A folded steel partition keeps daylight out of the filter bay of a darkroom cabinet. Its edges are welded only in places, so light could pass round them. This seal closes the joint.

- The partition fills a space 397 mm wide and 177.5 mm high. Its edges are folded away from the dark side with an outside radius of 3 mm, which leaves a groove against walls, roof and ceiling.
- The two upper corners of the space are rounded to 1.5 mm inside. At the two lower ones the ceiling's edge is folded down with an outside radius of 3 mm, which leaves a groove along each wall that runs on under the partition.
- A filter wheel turns 3.5 mm in front of the partition's face, and its rim passes close under the roof. It must never touch the seal.
- It stops light along the whole edge, and stays in place for the cabinet's life at 15 to 40 °C, on powder-coated steel.
- No pressure and no liquid.
- 300 cabinets a year, assembled by hand, with no moulds bought.

Black silicone, run in place after coating, follows whatever gap the welding has left. A cut gasket would need an even joint, and a moulded one a mould.

The bead is 6 mm wide. The first 3 mm bridge the rounded edge of the partition, and the other 3 mm lie on its flat face, where the silicone gets its hold. It runs round all four sides without a break, as a gap anywhere would let light in. At both lower corners it therefore reaches 3 mm down and fills the groove between ceiling and wall. A bead that ended level with the ceiling would leave about 2 mm² of each groove open below it.

It is struck off flat at 1.5 mm. That leaves 2 mm to the wheel's rim; a bead 3 mm high would leave only 0.5 mm, too little for work done by hand.

The outer upper corners follow the 1.5 mm radius of the folded roof. The inner corners are rounded to 3 mm.

The part in CadQuery (millimetres):

```python
"""Bulkhead seal. A bead of black sealant round the bulkhead's dark side, struck flat to clear the filter wheel."""

import cadquery as cq

WIDTH, HEIGHT, FOOT = 400, 635, 10
SHEET = 1.5
TOP = FOOT + HEIGHT
INSIDE = WIDTH - 2 * SHEET
CEILING_Z = 466
BEAD, FLAT_BEAD = (6, 3), 1.5  # sealant
GROOVE = 2 * SHEET  # outside radius of the ceiling's folded edge, so the depth of the groove along each wall

height = TOP - SHEET - CEILING_Z
side, low = INSIDE / 2, -height / 2
bend = GROOVE * (1 - 0.5**0.5)  # the middle of the folded edge lies so far in from the wall and below the ceiling
opening = (
    cq.Workplane("XY")
    .rect(INSIDE - 2 * BEAD[0], height - 2 * BEAD[0])
    .extrude(FLAT_BEAD)
    .edges("|Z")
    .fillet(BEAD[1])
)
seal = (
    cq.Workplane("XY")
    .moveTo(side - GROOVE, low)
    .threePointArc((side - bend, low - bend), (side, low - GROOVE))
    .lineTo(side, -low)
    .lineTo(-side, -low)
    .lineTo(-side, low - GROOVE)
    .threePointArc((bend - side, low - bend), (GROOVE - side, low))
    .close()
    .extrude(FLAT_BEAD)
    .edges("|Z and >Y")
    .fillet(SHEET)
    .cut(opening)
)

result = seal
```
